Under the slotted screen of a 47 mm filter holder, a drain plate has to carry the membrane's load and let the filtrate through. It lies loose, either way up and at any angle, in a 45.3 mm recess. On radii from the recess's axis, the floor has a 6 mm central port, ring grooves 3.175 mm wide centred at 6.5, 10.5, 14.5 and 18.5 mm, four radial channels of the same width that join these grooves to the port, and lands between them; the screen's concentric slots reach out to 20.1 mm. A clogged membrane puts 6.8 bar on it, 18 bar at proof, in water or ethanol, with steam at 121 °C between uses. The shop needs 1,000 a year and has no press tools.

Without press tools, a flat disc cut by laser from 0.91 mm 304 sheet is the simple answer. It is tumbled to deburr it and then passivated. At 45 mm across it drops into the recess with 0.15 mm all round.

The 80 holes of 3.1 mm sit on five rings at radii of 2.5 to 18.5 mm. The inner ring drains into the port and each other ring into its own groove, so the angle of the disc doesn't matter. The field is 40.1 mm across and serves the screen's outermost slots.

Holes are at least 4 mm apart, which leaves 0.9 mm webs, about the sheet's thickness. The widest span is the 6 mm port, where the inner holes leave 1.23 mm webs. At 18 bar the plate sees about 1.24 × 1.8 × (3/0.91)² × 4.33/1.23 = 85 MPa there, well under 304's 205 MPa. Both faces are alike, so it can't be fitted upside down.

The part in CadQuery (millimetres):

```python
"""Underdrain."""

from math import asin, pi
import cadquery as cq

DISC_D = 45  # screen and underdrain; the membrane overhangs them, so that forceps get under its rim
DRAIN_T, DRAIN_HOLE, DRAIN_PITCH, DRAIN_INNER_R, DRAIN_RINGS = 0.91, 3.1, 4, 2.5, 5
DRAIN_RADII = [DRAIN_INNER_R + i * DRAIN_PITCH for i in range(DRAIN_RINGS)]


def holes_round(r, pitch):
    """How many holes go on a circle, a pitch apart at least."""
    return int(round(pi / asin(pitch / 2 / r), 3))


d = DISC_D
thickness = DRAIN_T
hole_d = DRAIN_HOLE
radii = DRAIN_RADII
pitch = DRAIN_PITCH

disc = cq.Workplane("XY").circle(d / 2).extrude(thickness)
for r in radii:
    disc = (
        disc.polarArray(r, 0, 360, holes_round(r, pitch))
        .circle(hole_d / 2)
        .cutBlind(thickness)
    )

result = disc
```
